Floor and sides of a rack drawer that carries 22.7 kg fully open, and 250 N from the side. Heights are from the fixed housing's lower edge, depths from the faceplate's back. Two ball slides need seats 408.6 mm apart, 24 mm up, each with M4 screws 59, 199 and 339 mm back. A separate 1 mm front wall has its rear face 1 mm back and a flange on the floor. A separate rear wall's bends begin 366 mm back, and its 1 mm tabs lap outside the sides and pass behind the slides. The faceplate's lower fold, with a 2.3 mm inside radius, lies under the floor, 3.3 mm up. The housing is 435 mm wide inside, and its front lip hangs to 213.45 mm. The next unit's top may be 0.8 mm below the housing. Contents need 350 × 180 mm clear, across and up. Yearly need: 3,000.

I fold floor and sides as one channel in 1 mm DC01. With the end walls separate, the brake can reach every bend. The blank is sheared, then punched and embossed on the turret, and the box is coated after welding.

The sides stand 405.6 mm apart outside, and three round pads on each rise 1.5 mm to meet the slides. The rear wall's 1 mm tabs then pass behind the slides with 0.5 mm to spare, and the screw nuts sink partly into the pads' hollows.

The top edges, 211 mm up, clear the lip by 2.45 mm. They turn outward by 10 mm, which stiffens the sides and takes no storage width. At the front, the floor is cut back to 3 mm from the faceplate, clear of its fold's radius. A slot 18 × 5 mm near each front top corner hangs the box for coating.

I estimate that the flat floor sags 2 mm under a full load, 3.4 mm if it is all in the middle, with 4.1 mm below. This and the side push are to be tested.

The model, in FreeCAD:

```python
"""Drawer box."""

import FreeCAD as App
import Part
from FreeCAD import Vector

SIDES = (-1, 1)
SLEEVE_T = 1.5
SLEEVE_W = 438
SHUT_GAP = 1  # between faceplate and ears
SLIDE_T = 12.7
SLIDE_GAP = SLIDE_T + 0.5  # on bare metal, so 13.06 once both seats are coated
CABINET_RAIL_H = 45
SLIDE_Y = 23  # front end of the cabinet rails
SLIDE_Z = SLEEVE_T + CABINET_RAIL_H / 2
DRAWER_HOLES = (35, 175, 315)
M4_HOLE = 4.5
FACE_T = 2.3
FACE_LOW = 1  # the drawer runs this far above the sleeve's lower edge, clear of the unit below
FLOOR_Z, BOX_TOP = FACE_LOW + FACE_T, 211
BOX_T, BOX_D = 1, 368
PAD_D, PAD_H = 14, 1.5  # embossed seats of the slides
BOX_W = SLEEVE_W - 2 * (SLEEVE_T + SLIDE_GAP + PAD_H)
PAD_YS = [SHUT_GAP + SLIDE_Y + y for y in DRAWER_HOLES]
BOX_FRONT, BOX_BACK = BOX_T, BOX_D - 2 * BOX_T  # the sides butt on the front wall, and end at the rear wall's bends
FLOOR_NOTCH, CORNER_Z = 2, FLOOR_Z + 3 * BOX_T  # the floor and its bends stand back from the faceplate's fold
RIM_W, RIM_R = 11, 3  # top flanges
SIDE_SLOT, SIDE_SLOT_AT = (18, 5), (10, 193)  # the box hangs by these to be coated


def pads(wall):
    """Cones of the slides' seats, standing outwards on both sides at this distance from the middle."""
    return [
        Part.makeCone(PAD_D / 2 + PAD_H, PAD_D / 2, PAD_H, Vector(s * wall, y, SLIDE_Z), Vector(s, 0, 0))
        for s in SIDES
        for y in PAD_YS
    ]


def edges_at(shape, x, z):
    """Edges centred at this height and this distance from the middle, on both sides."""
    centres = [(e, e.CenterOfMass) for e in shape.Edges]
    return [e for e, c in centres if abs(abs(c.x) - x) < 1e-3 and abs(c.z - z) < 1e-3]


t = BOX_T
outside, inside = BOX_W / 2, BOX_W / 2 - t
rim = inside + RIM_W

profile = [
    (-rim, BOX_TOP),
    (-inside, BOX_TOP),
    (-inside, FLOOR_Z + t),
    (inside, FLOOR_Z + t),
    (inside, BOX_TOP),
    (rim, BOX_TOP),
    (rim, BOX_TOP - t),
    (outside, BOX_TOP - t),
    (outside, FLOOR_Z),
    (-outside, FLOOR_Z),
    (-outside, BOX_TOP - t),
    (-rim, BOX_TOP - t),
]
outline = Part.makePolygon([Vector(x, BOX_FRONT, z) for x, z in profile + profile[:1]])
box = Part.Face(outline).extrude(Vector(0, BOX_BACK - BOX_FRONT, 0))

# bends, with an inside radius of one thickness
box = box.makeFillet(t, edges_at(box, inside, FLOOR_Z + t) + edges_at(box, outside, BOX_TOP - t))
box = box.makeFillet(2 * t, edges_at(box, inside, BOX_TOP) + edges_at(box, outside, FLOOR_Z))

box = box.makeFillet(RIM_R, edges_at(box, rim, BOX_TOP - t / 2))

box = box.fuse(pads(outside)).removeSplitter().cut(pads(inside))

across = Vector(2 * BOX_W, 0, 0)
openings = [
    Part.makeCylinder(M4_HOLE / 2, across.Length, Vector(-BOX_W, y, SLIDE_Z), Vector(1, 0, 0)) for y in PAD_YS
]

slot_y, slot_z = SIDE_SLOT_AT
r = SIDE_SLOT[1] / 2
top, bottom = slot_z + SIDE_SLOT[0] / 2, slot_z - SIDE_SLOT[0] / 2
a = Vector(-BOX_W, slot_y - r, top - r)
b = Vector(-BOX_W, slot_y + r, top - r)
c = Vector(-BOX_W, slot_y + r, bottom + r)
d = Vector(-BOX_W, slot_y - r, bottom + r)
slot = Part.Wire(
    [
        Part.Arc(a, Vector(-BOX_W, slot_y, top), b).toShape(),
        Part.LineSegment(b, c).toShape(),
        Part.Arc(c, Vector(-BOX_W, slot_y, bottom), d).toShape(),
        Part.LineSegment(d, a).toShape(),
    ]
)
openings.append(Part.Face(slot).extrude(across))

openings.append(Part.makeBox(across.Length, BOX_FRONT + FLOOR_NOTCH, CORNER_Z, Vector(-BOX_W, 0, 0)))

result = box.cut(openings)
Part.show(result)
```
